A pressure-sensitive rubber edge, 460 mm long, runs across the front of a driverless vehicle and needs a straight carrier on the flat apron behind it. The rubber's foot slides on from one end and grips two lips, 28 mm over both and 2.5 mm thick, whose backs stand 5.5 mm off the apron. Its contact chamber begins 10.5 mm off the apron, and nothing hard may reach that far. The apron is 2 mm sheet that accepts clinched M5 nuts along the edge's middle line. Rubber plates close both ends flush with the edge. Light collisions press on it, and the edge must be replaceable on site. The yearly need is 150.

The lips are the standard grip of such edges, so I saw the carrier from the edge maker's own aluminium profile. That needs no die, and the rubber is sure to fit.

The profile stands 8 mm deep, 2.5 mm short of the contact chamber. Between the lips runs a channel 11 mm wide and 5 mm deep, over a 3 mm web. M5 button heads, 9.5 mm across and 2.75 mm high, sink into it completely, so the rubber slides over them and a worn edge comes off without unscrewing the rail.

Four 5.5 mm holes, 130 mm apart, spread the screws over the length and leave 34 mm beyond the last ones. The rail is 458 mm long: 1 mm short at each end, so the end plates close on rubber and not on a sawn metal edge.

CAD program (CadQuery, mm):

```python
"""Bumper rail."""

import cadquery as cq

HALF = 230  # half the width
BUMPER_Z = 60
RAIL_WEB = 3
RAIL_SCREWS = 130  # pitch
METRIC = {
    3: (0.5, 3.4, 5.5, 5.7, 1.65, 2.5, 5.5, 2.4),
    4: (0.7, 4.5, 7, 7.6, 2.2, 3, 7, 3.2),
    5: (0.8, 5.5, 8.5, 9.5, 2.75, 4, 8, 4.7),
    6: (1, 6.6, 10, 10.5, 3.3, 5, 10, 5.2),
    8: (1.25, 9, 13, 14, 4.4, 6, 13, 6.8),
    10: (1.5, 11, 16, 17.5, 5.5, 8, 16, 8.4),
    12: (1.75, 13.5, 18, 21, 6.6, 10, 18, 10.8),
}


def clear(d):
    """Radius of the clearance hole for a screw."""
    return METRIC[d][1] / 2


RAIL_HOLES = [((k - 1.5) * RAIL_SCREWS, BUMPER_Z) for k in range(4)]
RAIL_PROFILE = [(0, -8), (5.5, -8), (5.5, -14), (8, -14), (8, -5.5), (RAIL_WEB, -5.5), (RAIL_WEB, 5.5), (8, 5.5), (8, 14), (5.5, 14), (5.5, 8), (0, 8)]

rail = cq.Workplane("XY").polyline(RAIL_PROFILE).close().extrude(HALF - 1, both=True)
screw_holes = (
    cq.Workplane("YZ")
    .pushPoints([(0, y) for y, _ in RAIL_HOLES])
    .circle(clear(5))
    .extrude(4)
)

result = rail.cut(screw_holes)
```
